The position encoder at the back of a servo motor needs a cover that also carries its upright connector. The cover fits over a 58.3 mm spigot, 6 mm long with an O-ring, and takes four M3 screws on a 37.5 mm radius at 30, 150, 210 and 330 degrees. From the joint face rearward, the 43 mm encoder and its folded harness reach 43 mm. The connector's axis stands 19.2 mm behind the joint and its gasket face 56.7 mm above the motor axis; its flange is 38 mm square with M3 screws 29.4 mm apart, and its solder cups hang 12 mm below. The harness must pass up to it. The motor is rated IP65, and service staff take the cover off by hand. Yearly need: 6,000.

A cup with a square pedestal growing out of its side is a die casting in A380, with one slide to core the pedestal. The cup is 65 mm across and 47 mm long with a 3 mm end, which leaves 44 mm of depth for the harness. The pedestal, 39 x 38.4 mm, is about as large as the connector's flange. A 23 mm window joins the two rooms.

Only the joints and screw holes are machined. The mouth is bored to 58.3 mm behind a 20-degree cone that takes the greased O-ring in, and the pedestal's top is faced and tapped. Its four screw bosses are 9 mm across, so the gasket has a land to seal on round each screw.

The cover's own screws pass through ears outside the O-ring, so their holes need no sealing. Under the two lower ears, notches 1.5 mm deep take a blade, because the O-ring holds the cover on.

The part in FreeCAD (millimetres):

```python
"""Encoder cover. The z axis is the motor's and runs rearward from the joint face at z = 0; y is up."""

import FreeCAD as App
import Part
from FreeCAD import Vector
from math import cos, radians, sin, sqrt, tan

FRAME = 120
HALF = FRAME / 2
STOCK = 0.6                                            # on the machined faces of the castings
DRAFT = 0.8
CORE_DRAFT = 2
LEAD_IN = 0.5
RING_LEAD_IN, RING_LEAD_ANGLE = 1.5, 20                # the cone that takes a greased O-ring in
SPIGOT = 6
CLEAR = {2: 2.2, 3: 3.4, 4: 4.5, 5: 5.5}               # ISO 273 clearance holes
PITCH = {2: 0.4, 3: 0.5, 4: 0.7, 5: 0.8, 6: 1}
COVER_BORE = 58.3
EAR_R, EAR_ANGLES, EAR_W, EAR_T = 37.5, (30, 150, 210, 330), 9, 3.5
COVER_R, COVER_L, COVER_END, COVER_EDGE_R = 32.5, 47, 3, 1.5
PEDESTAL, PEDESTAL_W, PEDESTAL_TOP, PEDESTAL_R, PEDESTAL_BLEND = 38.4, 39, 56.7, 2, 2
PRY_ANGLES, PRY_R, PRY_D, PRY_DEPTH = EAR_ANGLES[2:], 44, 8, 1.5       # notches for a blade under the two lower ears
PEDESTAL_ROOM, PEDESTAL_BOSS_D, PEDESTAL_WINDOW = 32, 9, (23, 20.5)        # the gasket seals on the bosses, round the 6 mm metal washers in its screw holes; harness window: size and place
PEDESTAL_CAST = PEDESTAL_TOP + STOCK + 0.3
PEDESTAL_THREAD, PEDESTAL_DRILL = 7.5, 9.5
SHELL_HOLES = 29.4

ORIGIN = Vector(0, 0, 0)
X_AXIS = Vector(1, 0, 0)
Z_AXIS = Vector(0, 0, 1)


def polar(r, angle):
    return r * cos(radians(angle)), r * sin(radians(angle))


def turned(point, angle):
    (x, y), (c, s) = point, polar(1, angle)
    return x * c - y * s, x * s + y * c


def four(point):
    return [turned(point, angle) for angle in (0, 90, 180, 270)]


def circle_of(r, angles):
    return [polar(r, angle) for angle in angles]


def lean(depth, angle):
    return depth * tan(radians(angle))


def bore(d, mouth, floor, size=LEAD_IN, angle=45):
    """Radius and height along a bore with a lead-in."""
    way = 1 if floor > mouth else -1
    return [(d / 2 + lean(size, angle), mouth), (d / 2, mouth + way * size), (d / 2, floor)]


def ring_bore(d, mouth, floor):
    """A bore that slides over an O-ring."""
    return bore(d, mouth, floor, RING_LEAD_IN, RING_LEAD_ANGLE)


SHELL_SCREWS = four((SHELL_HOLES / 2, SHELL_HOLES / 2))
COVER_MOUTH = [(HALF + 3, 0), *ring_bore(COVER_BORE, 0, SPIGOT + 1), (COVER_BORE / 2 - 2, SPIGOT + 3)]


def profile(*points):
    """A closed half section through the z axis."""
    corners = [Vector(x, 0, z) for x, z in points]
    return Part.Face(Part.makePolygon(corners + corners[:1]))


def within(contour):
    """The half section between a bored contour and the axis."""
    return profile(*contour, (0, contour[-1][1]), (0, contour[0][1]))


def hole(d, depth, thread):
    """A drilled hole from z = 0 downward, tapped d to the depth of the thread."""
    core = (d - PITCH[d]) / 2
    section = profile((0, 1), (d / 2, 1), (d / 2, -thread), (core, -thread),
                      (core, -depth), (0, -depth - lean(core, 20)))
    return section.revolve(ORIGIN, Z_AXIS, 360)


def post(d, z0, z1, draft, tip=0.0):
    """A drafted boss or core pin, d across at z0 and thinner at z1, with a radius at its tip."""
    section = profile((0, z0), (d / 2, z0), (d / 2 - lean(abs(z1 - z0), draft), z1), (0, z1))
    pin = section.revolve(ORIGIN, Z_AXIS, 360)
    if tip:
        pin = pin.makeFillet(tip, [e for e in pin.Edges if abs(e.CenterOfMass.z - z1) < 0.001])
    return pin


def cover_room():
    return post(COVER_BORE - STOCK, -STOCK, COVER_L - COVER_END, 1.3, tip=COVER_EDGE_R)


def slide_section(y, inset):
    """The square room less its four corner bosses, drawn in at height y."""
    side = PEDESTAL_ROOM / 2 - inset
    r = PEDESTAL_BOSS_D / 2 + inset
    centre = SHELL_HOLES / 2
    end = centre - sqrt(r ** 2 - (side - centre) ** 2)
    middle = centre - r / sqrt(2)

    def places(point):
        return [Vector(x, y, PEDESTAL / 2 + z) for x, z in four(point)]

    starts, middles, ends = places((side, end)), places((middle, middle)), places((end, side))
    edges = []
    for i in range(4):
        edges.append(Part.Arc(starts[i], middles[i], ends[i]).toShape())
        edges.append(Part.LineSegment(ends[i], starts[(i + 1) % 4]).toShape())
    return Part.Wire(edges)


def cover_slide():
    """The room in the pedestal, down to the wall of the cup."""
    depth = PEDESTAL_CAST - COVER_R + 8
    slide = Part.makeLoft([slide_section(PEDESTAL_CAST, 0),
                           slide_section(PEDESTAL_CAST - depth, lean(depth, 1.5))], True, True)
    slide = slide.cut(post(2 * COVER_R - 0.5, 0, COVER_L, 1))
    size, place = PEDESTAL_WINDOW
    window = post(size, COVER_R + 1, COVER_R - 10, CORE_DRAFT).rotated(ORIGIN, X_AXIS, -90)
    return slide.fuse(window.translated(Vector(0, 0, place))).removeSplitter()


def pry_notches():
    notch = post(PRY_D, -STOCK, PRY_DEPTH, 5).translated(Vector(PRY_R, 0, 0))
    return [notch.rotated(ORIGIN, Z_AXIS, a) for a in PRY_ANGLES]


def cover_pedestal():
    foot = PEDESTAL_W / 2
    top = foot - lean(PEDESTAL + STOCK, DRAFT)
    section = profile((-foot, -STOCK), (foot, -STOCK), (top, PEDESTAL), (-top, PEDESTAL))
    pedestal = section.extrude(Vector(0, PEDESTAL_TOP, 0))
    edges = [e for e in pedestal.Edges
             if abs(e.CenterOfMass.z - PEDESTAL) < 0.001 and abs(e.CenterOfMass.x) > 1]
    return pedestal.makeFillet(PEDESTAL_R, edges)


def cover_ears():
    height = EAR_T + STOCK
    foot = EAR_W / 2
    top = foot - lean(height, CORE_DRAFT)
    arm = profile((-foot, -STOCK), (foot, -STOCK), (top, EAR_T), (-top, EAR_T)).extrude(Vector(0, -10, 0))
    end = Part.makeCone(foot, top, height, Vector(0, 0, -STOCK), Z_AXIS, 180)
    ear = arm.fuse(end).removeSplitter().translated(Vector(0, EAR_R, 0))
    return [ear.rotated(ORIGIN, Z_AXIS, a - 90) for a in EAR_ANGLES]


def cover_casting():
    casting = post(2 * COVER_R, -STOCK, COVER_L, 1, tip=COVER_EDGE_R)
    casting = casting.fuse(cover_pedestal()).removeSplitter()
    # where the pedestal meets the cup
    blend = [e for e in casting.Edges
             if 20 < e.CenterOfMass.y < COVER_R and 1 < e.CenterOfMass.z < PEDESTAL + 1]
    casting = casting.makeFillet(PEDESTAL_BLEND, blend)
    casting = casting.multiFuse(cover_ears()).removeSplitter()
    for notch in pry_notches():
        casting = casting.cut(notch)
    casting = casting.cut(cover_room())
    return casting.cut(cover_slide())


cover = cover_casting()
cover = cover.cut(within([(COVER_MOUTH[0][0], -2), *COVER_MOUTH]).revolve(ORIGIN, Z_AXIS, 360))
for x, y in circle_of(EAR_R, EAR_ANGLES):
    cover = cover.cut(Part.makeCylinder(CLEAR[3] / 2, EAR_T + 2, Vector(x, y, -1)))
screw_hole = hole(3, PEDESTAL_DRILL, PEDESTAL_THREAD).rotated(ORIGIN, X_AXIS, -90)
for x, z in SHELL_SCREWS:
    cover = cover.cut(screw_hole.translated(Vector(x, PEDESTAL_TOP, PEDESTAL / 2 + z)))

result = cover.removeSplitter()
Part.show(result)
```
